A toy's two drive wheels sit in a drum that swivels under its chest. This piece is the drum's lower half. Datum: floor z 0, swivel axis x 0, y 0, axle along y; mm.

- Upper half: 40 across, meets this one at z 10.5. Its two 4.8 posts at x ±13 reach down to z 9.5, with pilots for 2.3 tapping screws that come from below.
- Axle: 2.0 across, at z 10.5. A gear's hub ends at y 7.0 and a wheel's hub begins at y 8.6; one bearing wall must stand between them. With the wheels held, the gear pushes 6 N along the axle against that wall.
- Wheels: 21.5 across, from 8.9 to 14.9 on each side; their hubs reach 18.1.
- The drum turns in a 42.2 opening.
- Household floors, with dust and carpet edges.
- 200,000 a year.

The cover closes the drum from below, completes the axle's bearings and must stay off the floor. It is moulded in ABS with a 1.4 mm side wall and a 1.2 mm floor, and its underside runs at z 1.5.

Two walls, 1.4 mm thick, stand at 7.1 to 8.5 mm on either side. Half bores of 2.2 mm in their upper edges close round the axle, so no bearing has to be threaded on. The gear's hub and the wheel's hub each run 0.1 mm off the same wall, which takes the push along the axle.

The wheels pass through slots of 17 × 7 mm. At the floor's inner face a tyre is 14.8 mm long, so 1.1 mm stays free at each end.

Two wells sink the screws' heads, and their upper ends fit 1 mm over the posts, which lines up the half bores. Outside are 24 upright ribs; they bring the drum to 41.3 mm and leave 0.45 mm all round in the opening.

The part in CadQuery (millimetres):

```python
"""Carrier cover. The ribbed white drum under the chest."""

import math
import cadquery as cq

INNER_WALL = 1.5  # housings inside
DRAFT = 0.6  # degrees
CLEAR_D = 2.5
POST_D = 4.8
WELL_D = 4.8
POST_FLOOR = 1.6
RUN_D = 2.2
WHEEL_D = 21
WHEEL_W = 6
WHEEL_Y = 8.9
AXLE_Z = WHEEL_D / 2
RIB_Y = 7.1
RIB_T = 1.4
CARRIER_D = 40
CARRIER_SCREW_X = 13
CARRIER_RIBS = 24
COVER_FLOOR = 1.2
CARRIER_LOW = 1.5


def tan(degrees):
    return math.tan(math.radians(degrees))


def turned(outline, x=0):
    """An outline of (radius, height) revolved about the upright axis at x."""
    return cq.Workplane("XZ", origin=(x, 0, 0)).polyline(outline).close().revolve(360, (0, 0), (0, 1))


def carrier_half(end, thickness, slot):
    """A drum from the axle's height to its floor at `end`, with wheel slots and the axle's two bearing walls."""
    way = math.copysign(1, end - AXLE_Z)
    depth, floor = abs(end - AXLE_Z), end - way * thickness
    outer, inner = CARRIER_D / 2, CARRIER_D / 2 - INNER_WALL + 0.1
    drum = turned([
        (0, end),
        (outer - depth * tan(DRAFT), end),
        (outer, AXLE_Z),
        (inner, AXLE_Z),
        (inner - (depth - thickness) * tan(DRAFT), floor),
        (0, floor),
    ])

    grown = 2 * (depth - thickness) * tan(DRAFT)
    wall_y = RIB_Y + RIB_T / 2
    walls = (
        cq.Workplane("XY", origin=(0, 0, floor))
        .pushPoints([(0, wall_y), (0, -wall_y)])
        .rect(12 + grown, RIB_T + grown)
        .extrude(AXLE_Z - floor, taper=DRAFT)
    )

    slot_y = WHEEL_Y + WHEEL_W / 2 + 0.25
    slots = (
        cq.Workplane("XY", origin=(0, 0, floor))
        .pushPoints([(0, slot_y), (0, -slot_y)])
        .rect(slot, WHEEL_W + 1)
        .extrude(2 * way)
        .edges("|Z")
        .fillet(0.5)
    )

    axle = cq.Workplane("XZ", origin=(0, 0, AXLE_Z)).circle(RUN_D / 2).extrude(10, both=True)
    return drum.union(walls).cut(slots).cut(axle)


ribs = (
    cq.Workplane(cq.Plane(origin=(0, 0, AXLE_Z), xDir=(1, 0, 0), normal=(0, 0, -1)))
    .polarArray(CARRIER_D / 2, 0, 360, CARRIER_RIBS)
    .rect(1.3, 1.6)
    .extrude(AXLE_Z - CARRIER_LOW, taper=DRAFT)
)
cover = carrier_half(CARRIER_LOW, COVER_FLOOR, 17).union(ribs)

for x in (-CARRIER_SCREW_X, CARRIER_SCREW_X):  # screw wells that fit over the carrier's posts
    well_r, well_end = POST_D / 2 + 1.2, CARRIER_LOW + 1
    well = turned([
        (0, AXLE_Z),
        (well_r, AXLE_Z),
        (well_r + (AXLE_Z - well_end) * tan(DRAFT), well_end),
        (0, well_end),
    ], x)

    post_r, seat = (POST_D + 0.15) / 2, AXLE_Z - 1
    bore = turned([
        (0, AXLE_Z),
        (post_r + 0.3, AXLE_Z),
        (post_r, AXLE_Z - 0.3),
        (post_r, seat),
        (CLEAR_D / 2, seat),
        (CLEAR_D / 2, seat - POST_FLOOR),
        (WELL_D / 2, seat - POST_FLOOR),
        (WELL_D / 2 + 9 * tan(DRAFT), seat - POST_FLOOR - 9),
        (0, seat - POST_FLOOR - 9),
    ], x)
    cover = cover.union(well).cut(bore)

result = cover
```
